An indicator on a mower's left flank shows the height of cut. It turns with an 8 mm hexagon shaft, whose end is the datum for distances outward; a knob on the shaft's other end does the turning, through 270° in ten settings 30° apart, and slides the shaft 3 mm outward each time. The indicator sits in an oval cup, 34.6 mm across at its narrowest, with its floor at 15.2 mm and a 15.5 mm hole there for the shaft. A fixed mark on the cup has its top at 23 mm, where it starts 16.4 mm from the axis; below that its draft brings it 1° nearer; the flank is at about 25. Turning anticlockwise, seen from outside, lowers the cut. At the highest setting a corner of the hexagon points at the mark. No working torque passes through the part, but it must keep its angle on the shaft in sun, rain and wet grass. 20,000 a year.

ASA keeps its gloss in the sun, and moulding gives the scale at no extra cost. The disc is 32 mm across, which leaves 0.27 mm to the fixed mark at the skirt's edge, and its face lies level with the mark's top, so that the reading doesn't shift with the eye. Its skirt ends 0.3 mm above the cup's floor.

The scale is sunk 0.4 mm: ten ticks, and a wedge that narrows from 3.4 to 1 mm as the cut gets lower.

The shaft ends 23 mm behind the face, so a 13.5 mm hub reaches back over it for 24 mm. The hexagon socket is 0.08 mm under the shaft's size on its innermost 2.8 mm, and is drafted from there to the mouth so that the core draws; its grip fades out 6.6 mm from the shaft's end. A 10 mm slit in the hub's end lets a spring clip close it on the shaft. The hexagon would take the part in six ways, so it is pushed on at the highest setting, with the wedge's wide end at the mark. Beyond the shaft the hub is hollow, to lessen the sink mark in the face. It doesn't avoid one: the hub's wall is still 3.9 mm thick where it meets the 2.6 mm face, so the middle of the face, inside the wedge, needs a fine texture in the mould to hide it.

The part in FreeCAD (millimetres):

```python
"""Height dial."""

import math
import FreeCAD as App
import Part
from FreeCAD import Vector

DIAL_Y = 174
DIAL_D = 32
HEX_PRESS = 0.08
LAND = 7  # straight length of a socket unless another is given; this part's is 2.8
DIAL_TURN = 270
DETENTS = 10
HEX = 8
HUB_D = 13.5
SHAFT_HALF = 150
HUB_END = SHAFT_HALF - 24


def lean(height, draft=1.0):
    return abs(height) * math.tan(math.radians(draft))


def polar(r, angle, z=0):
    return Vector(r * math.cos(math.radians(angle)), r * math.sin(math.radians(angle)), z)


def peg(tip, root, d, draft=1.0):
    """A drafted core pin that points up, d across at its tip."""
    return Part.makeCone(d / 2 + lean(root - tip, draft), d / 2, tip - root, Vector(0, 0, root))


def turned(profile):
    """A profile of (radius, z) revolved about z."""
    points = [Vector(r, 0, z) for r, z in profile]
    return Part.Face(Part.makePolygon(points + points[:1])).revolve(Vector(0, 0, 0), Vector(0, 0, 1), 360)


def box(x0, x1, y0, y1, z, grow=0.0):
    """A rectangular wire at z, grown outward."""
    x0, x1, y0, y1 = x0 - grow, x1 + grow, y0 - grow, y1 + grow
    points = [Vector(x0, y0, z), Vector(x1, y0, z), Vector(x1, y1, z), Vector(x0, y1, z)]
    return Part.makePolygon(points + points[:1])


def hexagon(flats, z):
    points = [polar(flats / math.sqrt(3), 60 * k, z) for k in range(6)]
    return Part.makePolygon(points + points[:1])


def hex_socket(end, mouth, straight=LAND):
    """It grips the height shaft at its end, and opens toward its mouth."""
    flats, land = HEX - HEX_PRESS, end + math.copysign(straight, mouth - end)
    grip = Part.Face(hexagon(flats, end)).extrude(Vector(0, 0, land - end))
    lead = Part.makeLoft([hexagon(flats, land), hexagon(flats + 2 * lean(mouth - land, 0.6), mouth)], True, True)
    return grip.fuse(lead)


def dial(face):
    """The disc that shows in the recess, on a long hub; z is the distance from the mower's middle plane, and the shaft's end is at z = 150."""
    r, floor = DIAL_D / 2, face - 7.5
    body = turned([(0, face), (r - 1, face), (r - 0.2, face - 0.8), (r, floor), (r - 2, floor), (r - 2.2, face - 2.6), (HUB_D / 2 + 0.4, face - 2.6), (HUB_D / 2, HUB_END), (0, HUB_END)])
    # a spring clip closes the slit on the shaft
    slit = Part.makeLoft([box(-HUB_D, HUB_D, -0.7, 0.7, HUB_END + 10), box(-HUB_D, HUB_D, -0.7, 0.7, HUB_END - 1, lean(11))], True, True)
    return body.cut(slit).cut(hex_socket(SHAFT_HALF, HUB_END, 2.8)).cut(peg(face - 2.6, SHAFT_HALF, HEX - 1.4, 0.8))


def spline(points):
    curve = Part.BSplineCurve()
    curve.interpolate(points)
    return curve.toShape()


face = DIAL_Y - 1

# The scale: a wedge that widens with the height, and a tick for each detent
outer = [polar(12.6, -a, face) for a in range(0, DIAL_TURN + 1, 15)]
inner = [polar(12.6 - 3.4 + 2.4 * a / DIAL_TURN, -a, face) for a in range(DIAL_TURN, -1, -15)]
wedge = Part.Face(Part.Wire([
    spline(outer),
    Part.makeLine(outer[-1], inner[0]),
    spline(inner),
    Part.makeLine(inner[-1], outer[0]),
])).extrude(Vector(0, 0, -0.4))
tick = Part.makeBox(1.2, 1, 0.4, Vector(14 - 0.6, -0.5, face - 0.4))
ticks = [tick.rotated(Vector(0, 0, 0), Vector(0, 0, 1), -DIAL_TURN * k / (DETENTS - 1)) for k in range(DETENTS)]

result = dial(face).cut([wedge] + ticks)
Part.show(result)
```
